A brushed motor starts the gear train of a small steering servo through this pinion.

- Motor shaft: plain, 1.5 mm, ending 3.65 mm above the motor's front face (the datum). A pilot boss stands 0.8 mm high round it.
- Driven wheel: brass, 47 teeth, module 0.3, 20°, shift -0.45, 8.4 mm away. Its face runs from 2.5 to 3.5 mm above the datum, and it can lift by 0.25 mm.
- Surroundings: a hole 4.1 mm across, closed 4.0 mm above the datum.
- Load: 6 mN m at stall, reversing; up to 12,000 rpm, greased.
- It must stay on the shaft with no key or screw.
- 100,000 a year.

At 8.4 mm between axes and module 0.3 the pair has 56 teeth, which leaves 9 here. A shift of +0.45 removes nearly all the undercut and suits the wheel's -0.45. The tips are kept a little short, so the pinion is 3.5 mm across and clears its hole by 0.3 mm.

The tooth load is only 6 / 1.35 = 4.4 N, so free-cutting brass is enough. It is turned from bar, reamed and hobbed, with no heat treatment.

The bore is 1.48 mm, a 0.02 mm press on the shaft. Only 0.37 mm of wall remains under the tooth roots, so the countersinks are held to 0.1 mm. At 2.25 mm long, the pinion ends flush with the shaft. That gives the press more than twice the wheel's face width, and keeps the pinion 0.6 mm clear of the pilot boss.

CAD program (OpenSCAD, mm):

```openscad
// Motor pinion. It is pressed on until the punch meets the shaft's end.
// Its lower end is on z = 0 here, 1.4 mm above the motor's front face. The gear's low and top are
// heights above the servo's underside, 23.5 mm below that face.

$fn = 96;
eps = 0.01;

gear_module = 0.3;
teeth = 9;
shift = 0.45;
backlash = 0.01;
low = 24.9;
top = 27.15;
angle = 20;
addendum = 0.9;

motor_shaft_d = 1.5;
motor_pinion_bore = motor_shaft_d - 0.02;
pinion_chamfer = 0.12;
motor_pinion_lead_in = 0.1;

length = top - low;
pitch = 360 / teeth;
pitch_r = gear_module * teeth / 2;
tip_r = pitch_r + gear_module * (addendum + shift);
root_r = pitch_r + gear_module * (shift - 1.25);

function polar(r, degrees) = r * [cos(degrees), sin(degrees)];

function involute(degrees) = tan(degrees) - degrees * PI / 180;

// Half the angle that a tooth takes at radius r.
function half_tooth(r) =
    let (
        thick = gear_module * (PI / 2 + 2 * shift * tan(angle)) - backlash,
        here = acos(min(pitch_r * cos(angle) / r, 1))
    )
    (thick / (2 * pitch_r) + involute(angle) - involute(here)) * 180 / PI;

// Points on the arc from a through b to c.
function arc(a, b, c, steps = 16) =
    let (
        u = b - a,
        v = c - a,
        centre = a + [v.y * (u * u) - u.y * (v * v), u.x * (v * v) - v.x * (u * u)] / (2 * cross(u, v)),
        p = a - centre,
        q = c - centre,
        sweep = atan2(cross(p, q), p * q)
    )
    [for (i = [0 : steps])
        let (t = sweep * i / steps)
        centre + [p.x * cos(t) - p.y * sin(t), p.x * sin(t) + p.y * cos(t)]];

// A through bore that is countersunk at both ends.
module bore_with_lead_ins(bore, length, lead_in) {
    r = bore / 2;
    rotate_extrude()
        polygon([
            [0, -eps], [r + lead_in + eps, -eps], [r, lead_in],
            [r, length - lead_in], [r + lead_in + eps, length + eps], [0, length + eps]
        ]);
}

module blank(r, length, chamfer) {
    rotate_extrude()
        polygon([
            [0, 0], [r - chamfer, 0], [r, chamfer],
            [r, length - chamfer], [r - chamfer, length], [0, length]
        ]);
}

// The gaps between the teeth; the first tooth lies on +X.
module tooth_gaps() {
    foot = max(pitch_r * cos(angle), root_r);
    radii = [foot, (foot + tip_r) / 2, tip_r];
    near = [for (r = radii) polar(r, half_tooth(r))];
    far = [for (r = radii) polar(r, pitch - half_tooth(r))];
    floor_points = foot > root_r
        ? [polar(root_r, pitch - half_tooth(foot)), polar(root_r, half_tooth(foot))]
        : [];
    for (i = [0 : teeth - 1])
        rotate(i * pitch)
            polygon(concat(
                arc(near[0], near[1], near[2]),
                [polar(tip_r + gear_module, pitch / 2)],
                arc(far[2], far[1], far[0]),
                floor_points
            ));
}

difference() {
    blank(tip_r, length, pinion_chamfer);
    translate([0, 0, -eps])
        linear_extrude(length + 2 * eps)
            tooth_gaps();
    bore_with_lead_ins(motor_pinion_bore, length, motor_pinion_lead_in);
}
```
